We need a battery hatch for a floating, IP67 quadcopter hull, opened by hand on the beach. Datum: hull axis at the crest of the hatch seat, nose to -y, mm.

The seat falls away fore and aft on a 420 radius. Its opening is 77 x 140, with corner radii of 5 in front and 14 behind. A sponge gasket, 3 thick, lies on it and seals at 1.8. M3 inserts wait at (±43, ±73) and (±46, 0). The battery, 73 wide, reaches from y = -64.5 to 48.5 and stops 10 below the datum.

The hatch carries an M12 vent and an M8 push button, both on the centre line, with panel nuts that need an 8.5 grip. It also carries a satellite compass at z = 26 on the axis. The compass's socket is 14.0 across and 10 deep, with a flat 6.05 ahead of the axis; its 3 mm lead runs down inside. The hatch must go on only one way round. Sun and salt; 2,500 a year.

Since the hatch must follow an arch and carry three fittings, I mould it in ASA, parted on its arched sealing face.

Round each screw a 5.2 mm stop stands 1.8 mm below the plate. It meets the seat when the gasket has its right squeeze, so a strong hand cannot crush the sponge.

A lip 1.6 mm thick dips into the opening. It stiffens the plate, and its unequal corners let the hatch in one way only. Across the ends it is 7 mm deep. Along the sides it overlaps the battery in plan, so there it dips only 2 mm and stays above the pack.

The top sweeps up to an 18.5 mm mast, which leads the compass's side loads into the whole plate without separate ribs. The mast ends in a 13.9 mm spigot with a flat in front, so the compass faces the nose. A bore of at least 9.5 mm passes its lead. Vent and button have flat-topped bosses, 18 and 13 mm across, for their seals.

CAD program (CadQuery, mm):

```python
"""Hatch."""

import math
import cadquery as cq

WALL = 2.5
CLEAR_D = 3.4
PORT_THREAD = 8
FITTING_GRIP = 8.5
FITTING_PLAY = 0.3
ARCH_R = 420
HATCH_X = 49.5
HATCH_BOW = 2.5
HATCH_Y = 80
HATCH_CORNER = 6
OPENING, OPENING_CORNERS = (77, 140), (5, 14)  # passes the battery and the tray; its front and rear corners differ, so the hatch fits one way only
GASKET_GAP = 1.8
STOP_D = 5.2
LIP_T, LIP_PLAY, LIP_DEPTH, LIP_END = 1.6, 0.6, (2, 7), 67  # stiffens and locates the hatch; its depth along the sides and across the ends
THUMB_AT = [(sx * x, y) for sx in (-1, 1) for x, y in ((43, -73), (46, 0), (43, 73))]
PEDESTAL_D, PEDESTAL_H, SCOOP_D = 8, 1, 10.5
MAST_D, MAST_Z = 18.5, 26
SPIGOT_D, SPIGOT_H, SPIGOT_FLAT = 13.9, 10, 6  # the flat points the compass at the nose
TENT, TENT_SWEEP = (56, 87), (2, 1.3)  # across and along: where the hatch's rise dies out, and how hollow its slope is
VENT_Y = -42
VENT_Z = 13.5
VENT_BOSS = 18
VENT_THREAD = 12  # M12x1.5 vent
BUTTON_Y, BUTTON_Z, BUTTON_BOSS = 60, 7, 13
PUCK_NECK = 16


def polar(r, angle):
    """The point r along a ray at that angle."""
    return (r * math.cos(math.radians(angle)), r * math.sin(math.radians(angle)))


def slope(degrees):
    return math.tan(math.radians(degrees))


def peg(d, tip, root, draft=0.6, at=(0, 0)):
    """An upright boss or core pin: d across at its tip, and wider by its draft toward its root."""
    height = abs(root - tip)
    return cq.Solid.makeCone(
        d / 2, d / 2 + height * slope(draft), height,
        cq.Vector(at[0], at[1], tip), cq.Vector(0, 0, root - tip),
    )


def arch_z(y):
    return math.sqrt(ARCH_R ** 2 - y ** 2) - ARCH_R


def under_arch(top, reach=110):
    """All that lies under the hatch's arch when its crest stands at that height."""
    return (
        cq.Workplane("YZ")
        .moveTo(-reach, top + arch_z(reach))
        .threePointArc((0, top), (reach, top + arch_z(reach)))
        .lineTo(reach, top - 60)
        .lineTo(-reach, top - 60)
        .close()
        .extrude(reach, both=True)
    )


def hatch_block():
    """The hatch's outline, from below its arch up to the mast's top."""
    x, y = HATCH_X, HATCH_Y
    return (
        cq.Workplane("XY", origin=(0, 0, -10))
        .moveTo(-x, -y)
        .lineTo(x, -y)
        .threePointArc((x + HATCH_BOW, 0), (x, y))
        .lineTo(-x, y)
        .threePointArc((-x - HATCH_BOW, 0), (-x, -y))
        .close()
        .extrude(10 + MAST_Z)
        .edges("|Z")
        .fillet(HATCH_CORNER)
    )


def opening_outline(inset):
    front, rear = OPENING_CORNERS
    return (
        cq.Sketch()
        .rect(OPENING[0] - 2 * inset, OPENING[1] - 2 * inset)
        .vertices("<Y")
        .fillet(front - inset)
        .reset()
        .vertices(">Y")
        .fillet(rear - inset)
        .reset()
    )


def drafted(outline, tip, root, draft=0.6):
    """A boss, rib or core with that outline at its tip, and wider by its draft toward its root."""
    return cq.Workplane("XY", origin=(0, 0, tip)).placeSketch(outline).extrude(root - tip, taper=-draft)


def tent(drop):
    """All under the hatch's top face, which sweeps from the round mast down onto the arch through ever squarer rings."""
    rings, plate = [], GASKET_GAP + WALL
    for t in (-0.1, 0.05, 0.25, 0.5, 0.75, 1):
        a, b = (MAST_D / 2 + t * ((half if t > 0 else TENT[0]) - MAST_D / 2) for half in TENT)
        fullness, points = 2 + 4 * t * t, []
        for c, s in (polar(1, 10 * k) for k in range(36)):
            out = (abs(c) ** fullness + abs(s) ** fullness) ** (-1 / fullness)
            rise = (MAST_Z - plate) * (1 - t) ** (TENT_SWEEP[0] * c * c + TENT_SWEEP[1] * s * s)
            points.append(cq.Vector(a * c * out, b * s * out, plate + arch_z(b * s * out) + rise - drop))
        ring = cq.Edge.makeSpline(points, periodic=True, parameters=list(range(37)))
        rings.append(cq.Wire.assembleEdges([ring]))
    top = cq.Solid.makeLoft(rings).Faces()[0]
    return cq.Workplane(obj=cq.Solid.extrudeLinear(top, cq.Vector(0, 0, -50)))


def pedestal_z(y):
    return GASKET_GAP + WALL + PEDESTAL_H + arch_z(y)


def hatch_lip():
    """The wall that dips into the opening."""
    tip = arch_z(OPENING[1] / 2) - LIP_DEPTH[1]
    return drafted(opening_outline(LIP_PLAY + 0.1), tip, MAST_Z).cut(
        drafted(opening_outline(LIP_PLAY + 0.1 + LIP_T), tip, MAST_Z, -0.6)
    )


def spigot_flat():
    """What the flat takes off the front of the mast's spigot, from the mast's top upward."""
    high, y = PUCK_NECK + 3, -SPIGOT_FLAT
    return (
        cq.Workplane("YZ", origin=(0, 0, MAST_Z))
        .polyline([(y, 0), (y + high * slope(0.6), high), (-MAST_D, high), (-MAST_D, 0)])
        .close()
        .extrude(MAST_D / 2, both=True)
    )


def hatch_underside():
    """The lip, shallow along the sides and deep across the ends, and the stops around the thumbscrews."""
    deep_end = LIP_END + 20 * slope(2)
    shallow = (
        cq.Workplane("YZ")
        .polyline([(-LIP_END, 0), (LIP_END, 0), (deep_end, -20), (-deep_end, -20)])
        .close()
        .extrude(HATCH_X, both=True)
        .intersect(under_arch(-LIP_DEPTH[0]))
    )
    underside = hatch_lip().cut(shallow)
    for x, y in THUMB_AT:
        stop = cq.Workplane(obj=peg(STOP_D, arch_z(y) - 1, MAST_Z, at=(x, y))).cut(under_arch(0))
        underside = underside.union(stop)
    return underside.intersect(under_arch(GASKET_GAP + 0.3))


def hatch_outside():
    lid = (
        tent(0)
        .intersect(hatch_block())
        .union(peg(SPIGOT_D - 0.2, MAST_Z + SPIGOT_H, -10))
        .cut(spigot_flat())
    )
    for x, y in THUMB_AT:
        lid = lid.cut(peg(SCOOP_D, pedestal_z(y) - 0.5, MAST_Z, 20, at=(x, y)))
        lid = lid.union(peg(PEDESTAL_D, pedestal_z(y), -10, 2, at=(x, y)))
    for y, z, d in ((VENT_Y, VENT_Z, VENT_BOSS), (BUTTON_Y, BUTTON_Z, BUTTON_BOSS)):
        lid = lid.union(peg(d, z, -4, 1, at=(0, y)))
        lid = lid.cut(peg(d - 0.4, z, MAST_Z, 3, at=(0, y)))
    screws = cq.Workplane("XY").pushPoints(THUMB_AT).circle(CLEAR_D / 2).extrude(MAST_Z, both=True)
    return lid.cut(under_arch(GASKET_GAP)).union(hatch_underside()).cut(screws)


def hatch_room():
    room = (
        tent(WALL + 0.4)
        .intersect(drafted(opening_outline(-1.5), -10, MAST_Z - WALL, -1))
        .cut(hatch_lip())
        .union(peg(SPIGOT_D - 4.4, MAST_Z + SPIGOT_H, -10))
    )
    for y, z, d, bore in ((VENT_Y, VENT_Z, VENT_BOSS, VENT_THREAD), (BUTTON_Y, BUTTON_Z, BUTTON_BOSS, PORT_THREAD)):
        room = room.cut(peg(d + 3, z - FITTING_GRIP, MAST_Z, 1, at=(0, y)))
        room = room.union(peg(bore + FITTING_PLAY, z, -9, at=(0, y)))
    return room


result = hatch_outside().cut(hatch_room())
```
